Between a mower's floating outer shell and its fixed control console there is a wide hole. Please design the trim that frames it; it rides on the shell.

Datum: x from the centreline, y backward from the drive axle, z from the ground. The shell has a well with its floor at z 238. The well's half-widths are 80 at y −317, 104 at y −112 and 64 at y −41, with a slightly bowed front edge at about y −324. The floor is a ledge 11 mm wide, with 3.3 mm holes at (±77, −290), (±93.5, −150) and (±35, −47), screwed from below. The shell's skin around the well is at about z 246 to 257.5.

The console has half-widths of 43 at y −223, 56 at −110 and 41 at −85, and its keys are at z 254. The shell moves 6 mm each way against it. The lid below is at z 231. Hands reach in here; there is no other load. Sun and rain, 20,000 a year.

The trim must look like part of the skin and leave room for a moving shell. I mould it in ASA for the sun, as a plate 2.4 mm thick that follows the skin and stands 0.4 proud of it. Its edge keeps a few tenths clear of the well.

In the middle the plate turns down into a bevelled funnel. It widens toward the top, 12 mm in 16 of height, so that fingers reach the outer keys. At its narrow end it stays about 16 mm or more from the console, far beyond the 6 mm of float. Its wall ends at z 238, 7 mm above the lid, and stiffens the inner edge.

Six bosses, 6.2 mm across, stand on the ledge and take 2.9 mm screws from below, so none shows. Their pilots are 9, 12 and 16.5 mm deep, as the skin above allows. Between the bosses the underside is open, which leaves the ledge free to carry rain away and lets the part draw straight off its core.

CAD program (CadQuery, mm):

```python
"""Surround."""

import math
import cadquery as cq

DRAFT, CORE_DRAFT = math.tan(math.radians(0.75)), math.tan(math.radians(0.54))
SIDES = (1, -1)
AXLE_Z = 114
SMALL_PILOT = 2.3
SMALL_BOSS = 6.2
SKIN = [
    ((146, 224), (84, 146, 221), (150, 146, 199), (208.8, 146, 124), (210.2, 146), 22),
    ((122, 232.5), (84, 122, 230), (146, 126, 212), (208.2, 129, 164), (210.2, 120), 13),
    ((92, 241.5), (85, 92, 239), (138, 98, 230), (207.6, 106, 203), (210.2, 90), 9),
    ((60, 248.5), (87, 60, 246), (130, 64, 240), (207.1, 73, 231.5), (210.2, 58), 9),
    ((28, 254), (91, 28, 251), (124, 29, 245), (206.8, 33, 248.5), (210.2, 26), 9),
    ((-6, 257), (98, -8, 253), (122, -9, 246.5), (206.7, -10, 252), (210.2, -8), 9),
    ((-42, 257.5), (111, -46, 251.5), (129, -49, 243), (206.9, -52, 242.5), (210.2, -40), 7),
    ((-76, 257.3), (127, -84, 248), (142, -85, 230), (207.3, -89, 220), (210.2, -70), 6),
    ((-106, 257), (139, -120, 242), (160, -116, 203), (207.6, -117, 188), (210.2, -98), 4),
    ((-130, 256.6), (141, -150, 239), (176, -137, 177), (207.6, -133, 153), (210.2, -124), 2),
    ((-148, 256.3), (140, -175, 237.5), (177, -158, 176), (206.2, -145, 136), (209.6, -146), 0),
    ((-163, 256), (139, -198, 236), (174, -182, 181), (202, -172, 134), (204.8, -172), 0),
    ((-177, 255.8), (137, -226, 234.5), (170, -218, 182), (200, -212, 132.5), (203.4, -212), 0),
    ((-189, 255.6), (134, -260, 232.5), (168, -262, 180), (199, -264, 130.5), (202.4, -264), 0),
    ((-199, 255.4), (131, -292, 231), (165, -306, 178), (197.5, -318, 128), (201, -318), 0),
    ((-207, 255.2), (125, -321, 229.5), (160, -346, 177), (191, -368, 126), (194.4, -369), 0),
    ((-213, 255), (113, -345, 228), (143, -378, 175), (170, -410, 124.5), (172.6, -412.4), 0),
    ((-217, 254.9), (94, -361, 227), (116, -400, 174), (135, -437, 123.5), (136.4, -440), 0),
    ((-220, 254.8), (67, -370, 226.5), (81, -411, 173.5), (92, -449, 123), (92.4, -452.2), 0),
    ((-222, 254.7), (35, -374, 226.5), (42, -415, 173), (46, -452.5, 122.7), (46, -455.7), 0),
    ((-223.5, 254.7), (0, -375, 226.5), (0, -416, 173), (0, -453.5, 122.7), (0, -456.7), 0)]
SURROUND = [(0, -327, 400), (80, -317, 20), (104, -112, 30), (64, -41, 22)]
OPENING = [(66, -249, 12), (88, -113, 14), (55, -59, 12)]
GUTTER_Z = 238
SURROUND_SCREWS, SURROUND_DEPTHS = [(77, -290), (93.5, -150), (35, -47)], (9, 12, 16.5)


def both(corners):
    """A symmetric outline from its right half."""
    return [*corners, *((-c[0], *c[1:]) for c in corners[::-1] if c[0])]


def outline(corners, inset=0.0, z=0.0):
    """A closed line through corners (x, y, radius), moved inward by inset."""
    points = [cq.Vector(x, y, z) for x, y, _ in corners]
    edges, ends = [], []
    for k, corner in enumerate(corners):
        a = (points[k] - points[k - 1]).normalized()
        b = (points[(k + 1) % len(points)] - points[k]).normalized()
        inward = cq.Vector(-a.y - b.y, a.x + b.x, 0) * (1 / (1 + a.dot(b)))
        tip = points[k] + inward * inset
        r = corner[2] - inset
        reach = r * a.cross(b).z / (1 + a.dot(b))
        ends.append((tip - a * reach, tip + (inward - inward.normalized()) * r, tip + b * reach))
    for this, following in zip(ends, ends[1:] + ends[:1]):
        edges.append(cq.Edge.makeThreePointArc(*this))
        edges.append(cq.Edge.makeLine(this[2], following[0]))
    return cq.Wire.assembleEdges(edges)


def tiers(corners, *levels):
    """A solid through an outline at levels (height, inset): drafted walls, chamfers and steps."""
    return cq.Solid.makeLoft([outline(corners, inset, z) for z, inset in levels], True)


def prism(corners, start, end, inset=0.0):
    return cq.Solid.extrudeLinear(outline(corners, inset, start), [], cq.Vector(0, 0, end - start))


def pin(x, y, root, tip, d):
    """A boss: d across at its tip, wider at its root."""
    high = root - tip
    return cq.Solid.makeCone(d / 2 + high * DRAFT, d / 2, high, cq.Vector(x, y, root), cq.Vector(0, 0, -1))


def pilot(x, y, mouth, floor, d):
    """A blind screw hole with a lead-in."""
    deep = floor - mouth
    ease = deep * CORE_DRAFT if deep > 9 else 0
    return (
        cq.Workplane("XZ", origin=(x, y, 0))
        .polyline([(0, mouth - 1), (d / 2 + 0.4, mouth - 1), (d / 2 + 0.4, mouth),
                   (d / 2, mouth + 0.5), (d / 2 - ease, floor), (0, floor)])
        .close()
        .revolve(360, (0, 0, 0), (0, 1, 0))
    )


def bezier(points, t):
    while len(points) > 1:
        points = [a + (b - a) * t for a, b in zip(points, points[1:])]
    return points[0]


def half_ring(points):
    """A curve from the tail to the nose, where it crosses the centreline squarely."""
    last = cq.Vector(-points[-2].x, 0, 0) if points[-2].x > 0.01 else points[-1] - points[-2]
    return cq.Edge.makeSpline(
        points, tangents=[points[1] - points[0], last], parameters=list(range(len(points))), scale=False)


def moved_in(bands, depth):
    """Bands of points (each a list of half rings), moved inward square to the surface; creases are mitred."""
    def normal(band, r, c):
        ring = band[r]
        ahead = ring[c + 1] if c + 1 < len(ring) else cq.Vector(-ring[-2].x, ring[-2].y, ring[-2].z)
        along = ahead - ring[max(c - 1, 0)]
        down = band[min(r + 1, len(band) - 1)][c] - band[max(r - 1, 0)][c]
        if ring[0].x == 0:
            along, down = ring[min(c + 1, len(ring) - 1)] - ring[max(c - 1, 0)], cq.Vector(1, 0, 0)
        return along.cross(down).normalized()

    ways = [[[normal(band, r, c) for c in range(len(ring))] for r, ring in enumerate(band)] for band in bands]
    for upper, lower in zip(ways, ways[1:]):
        upper[-1] = lower[0] = [(a + b) * (1 / (1 + a.dot(b))) for a, b in zip(upper[-1], lower[0])]
    out = [[[p - n * depth for p, n in zip(ring, way)] for ring, way in zip(band, normals)]
           for band, normals in zip(bands, ways)]
    for band, given in zip(out, bands):
        for ring in band:
            ring[0] = cq.Vector(ring[0].x, given[0][0].y, ring[0].z)
            ring[-1] = cq.Vector(0, ring[-1].y, ring[-1].z)
    return out


def skin_bands():
    """Roof and flank, each as half rings through the stations."""
    roof, flank = [], []
    for (y, z), brow, valley, belt, _, swell in SKIN:
        spine, brow, valley, belt = cq.Vector(0, y, z), cq.Vector(brow), cq.Vector(valley), cq.Vector(belt)
        run, fall = cq.Vector(brow.x, brow.y - y, 0), cq.Vector(0, 0, brow.z - z)
        roll = min(-fall.z / 18, 1)
        crown = [spine, spine + run * (0.33 + 0.23 * roll), spine + run * 0.7 + fall * (0.4 - 0.3 * roll), brow]
        roof.append([bezier(crown, k / 8) for k in range(9)])
        out = cq.Vector(0, belt.y, belt.z - AXLE_Z).normalized() * swell
        side = [brow, brow + (valley - brow) * 0.6, valley, valley + (belt - valley) * 0.1,
                valley + (belt - valley) * 0.4 + out, valley + (belt - valley) * 0.78 + out, belt]
        flank.append([bezier(side, k / 10) for k in range(11)])
    return [[list(ring) for ring in zip(*band)] for band in (roof, flank)]


def skin(depth=0.0):
    """The shell's roof, or the same roof depth further in."""
    roof = moved_in(skin_bands(), depth)[0]
    half = cq.Solid.makeLoft([cq.Wire.assembleEdges([half_ring(ring)]) for ring in roof])
    faces = cq.Workplane(obj=half).faces("%BSPLINE").vals()
    return cq.Shell.makeShell([*faces, *(face.mirror("YZ") for face in faces)])


def under_skin(block, depth):
    """The part of a block that lies below the roof."""
    return cq.Workplane(obj=min(block.split(skin(depth)).Solids(), key=lambda s: s.Center().z))


def funnel(out=0.0, bottom=GUTTER_Z - 5):
    """The bevelled opening round the console."""
    return tiers(both(OPENING), (bottom, 9.5 - out), (246 - out * 0.4, 9 - out), (262, -3 - out * 1.25))


# the room below the plate, less the funnel's wall and the screw bosses
hollow = under_skin(prism(both(SURROUND), GUTTER_Z - 2, 280, -1), 2).cut(cq.Workplane(obj=funnel(2.4)))
for x, y in SURROUND_SCREWS:
    for side in SIDES:
        hollow = hollow.cut(cq.Workplane(obj=pin(side * x, y, 260, GUTTER_Z - 1, SMALL_BOSS)))

surround = under_skin(prism(both(SURROUND), GUTTER_Z, 280, 0.4), -0.4).cut(hollow).cut(cq.Workplane(obj=funnel()))
for (x, y), deep in zip(SURROUND_SCREWS, SURROUND_DEPTHS):
    for side in SIDES:
        surround = surround.cut(pilot(side * x, y, GUTTER_Z, GUTTER_Z + deep, SMALL_PILOT))

result = surround
```
